A drone's battery of about 4.5 kg is lowered by hand and comes to rest on this part, which rides on a level tube of the landing gear and must bear a 3 g landing, 132 N. From the axis of that 26 mm tube, the battery's underside is 22 mm higher and reaches 67 mm inboard and 40 mm outboard, 77 mm to each side of the middle; a rubber pad of 70 x 120 x 3 mm, centred over the tube, lies between them. The tube has level cross holes for M4 bolts 32 mm to each side of the middle, and its end fittings leave 86 mm free to each side. Expect mud and rain; twenty a year.

The load is a push straight down onto a round tube, so the seat is a tray on two ribs. Each rib is 12 mm thick and bored 26.2 mm, and slides onto the tube before its end fittings. The ribs stand at the two bolts, 32 mm to each side, so each bolt passes through the solid rib and the tube and stops the seat from rolling.

The tray is 3 mm thick, 83 x 128 mm, and its top is 19 mm above the axis, which leaves the pad's 3 mm. An outer wall, also 3 mm, stiffens its edge and rises 2.5 mm beside the pad. It stays 0.5 mm below the pad's top, so the battery rests on rubber only.

Bolt heads are sunk 5 mm into the outer face, which lies flush with the battery. PA12 sintered from powder gives tray, ribs and wall in one piece without a mould, and doesn't corrode.

The part in FreeCAD (millimetres):

```python
"""Battery seat. The origin is on the ground under the drone's middle, with x outboard and z up; the tube's axis runs along y at x = 212.8, z = 250."""

import math
import FreeCAD as App
import Part
from FreeCAD import Vector

M4_CLEAR = 4.5
PLAY = 0.2
DECK = 460
GEAR_D = 26
SKID_X = 298
SKID_Z = 16
SPLAY = 20
BRACE_Z = 250
LEG_RISE = math.cos(math.radians(SPLAY))
BRACE_AT = (BRACE_Z - SKID_Z) / LEG_RISE  # along the leg
BRACE_X = SKID_X - BRACE_AT * math.sin(math.radians(SPLAY))
PACK_OUT = 253
PACK_LOW = -188
SEAT_HALF, SEAT_IN, SEAT_LOW, SEAT_T, SEAT_BOLT_Y, SEAT_PAD = 64, 170, 220, 3, 32, (70, 120, 3)
SEAT_RIB_IN, SEAT_RIB_T, SEAT_SUNK = 195, 12, 5

X, Y = Vector(1, 0, 0), Vector(0, 1, 0)

top = DECK + PACK_LOW - SEAT_PAD[2]
bolts = [(side * SEAT_BOLT_Y, BRACE_Z) for side in (1, -1)]

seat = Part.makeBox(PACK_OUT - SEAT_IN, 2 * SEAT_HALF, SEAT_T, Vector(SEAT_IN, -SEAT_HALF, top - SEAT_T))
wall = Part.makeBox(SEAT_T, 2 * SEAT_HALF, top + SEAT_PAD[2] - 0.5 - SEAT_LOW,
                    Vector(PACK_OUT - SEAT_T, -SEAT_HALF, SEAT_LOW))
ribs = []
for y, _ in bolts:
    cheek = [(SEAT_RIB_IN, top - 1), (SEAT_RIB_IN, BRACE_Z - 18), (PACK_OUT - 1, SEAT_LOW), (PACK_OUT - 1, top - 1)]
    points = [Vector(x, y - SEAT_RIB_T / 2, z) for x, z in cheek]
    face = Part.Face(Part.makePolygon(points + points[:1]))
    ribs.append(face.extrude(Vector(0, SEAT_RIB_T, 0)))
seat = seat.multiFuse([wall] + ribs).removeSplitter()

seat = seat.cut(Part.makeCylinder((GEAR_D + PLAY) / 2, 2 * SEAT_HALF, Vector(BRACE_X, -SEAT_HALF, BRACE_Z), Y))
for y, z in bolts:
    seat = seat.cut(Part.makeCylinder(M4_CLEAR / 2, PACK_OUT - SEAT_RIB_IN, Vector(SEAT_RIB_IN, y, z), X))
    seat = seat.cut(Part.makeCylinder(8 / 2, SEAT_SUNK, Vector(PACK_OUT - SEAT_SUNK, y, z), X))

result = seat.removeSplitter()
Part.show(result)
```
